A small toothed lever swings between two brass plates in a pressure gauge, and this shaft carries it. Heights are from the lower plate's inner face.

- The plates are 1.5 mm thick and 11 mm apart, with reamed 2 mm bearing holes. The shaft must turn freely in them, and its ends must not stand out.
- The lever is 1.5 mm thick with a 3 mm bore. Its lower face sits at 0.75 mm, and it is fitted from above, square and tight.
- Below the lever, a link's eye comes within 3.7 mm of the axis.
- The lever swings through 28.5°, constantly stirred by compressor pulses. At its stop, it pushes sideways on the shaft with up to 12 N.
- No oiling in service; damp air, -40 to 60 °C.
- 10,000 a year.

Steel pivots in brass holes wear slowly without oil, and stainless 303 does not rust in damp air. It also turns well on an automatic lathe.

The pivots are 1.96 mm across, for 0.04 mm of play, and 1.3 mm long, so they end inside the 1.5 mm plates. Between them the shaft is 10.8 mm long, which leaves 0.2 mm of end play. A side load of 12 N acting 0.65 mm from the pivot's root gives 12 x 0.65 / 0.74 = 11 MPa.

A 4.5 mm collar, 0.75 mm high, sets the lever's height and holds it square. It stays 1.45 mm clear of the link's eye.

The seat above it is ground to 3.02 mm, a 0.02 mm press fit in the lever's bore. The rest of the shaft is only 2.6 mm, so the lever drops freely to a 0.6 mm cone that centres it, and is pressed just over the last stretch.

The model, in build123d:

```python
"""Arbor."""

from build123d import *

UP = (Align.CENTER, Align.CENTER, Align.MIN)
PLAY = 0.04
TIGHT = 0.02
END_PLAY = 0.2
LEAD_IN = 0.6
STEM_Z = 15
SHELF_Z = 12
SECTOR_T = 1.5
SECTOR_Z = STEM_Z - SECTOR_T / 2
PLATE_T = 1.5
PILLAR_H = 11
FRAME_Z = SHELF_Z + PLATE_T
PIVOT_D = 2
PIVOT_L = 1.3
SEAT_D = 3
ARBOR_COLLAR_D = 4.5
ARBOR_BODY_D = 2.6
SHAFT_L = PILLAR_H - END_PLAY


def steps(z, *sizes):
    """Stacks cylinders (diameter, length) and cones (diameter, length, upper diameter) on the axis, upward from z."""
    for d, length, *upper in sizes:
        with Locations((0, 0, z)):
            if upper:
                Cone(d / 2, upper[0] / 2, length, align=UP)
            else:
                Cylinder(d / 2, length, align=UP)
        z += length


collar = SECTOR_Z - FRAME_Z
with BuildPart() as arbor:
    steps(-PIVOT_L, (PIVOT_D - PLAY, PIVOT_L), (ARBOR_COLLAR_D, collar), (SEAT_D + TIGHT, SECTOR_T),
          (SEAT_D + TIGHT, LEAD_IN, ARBOR_BODY_D), (ARBOR_BODY_D, SHAFT_L - collar - SECTOR_T - LEAD_IN), (PIVOT_D - PLAY, PIVOT_L))

result = arbor.part
```
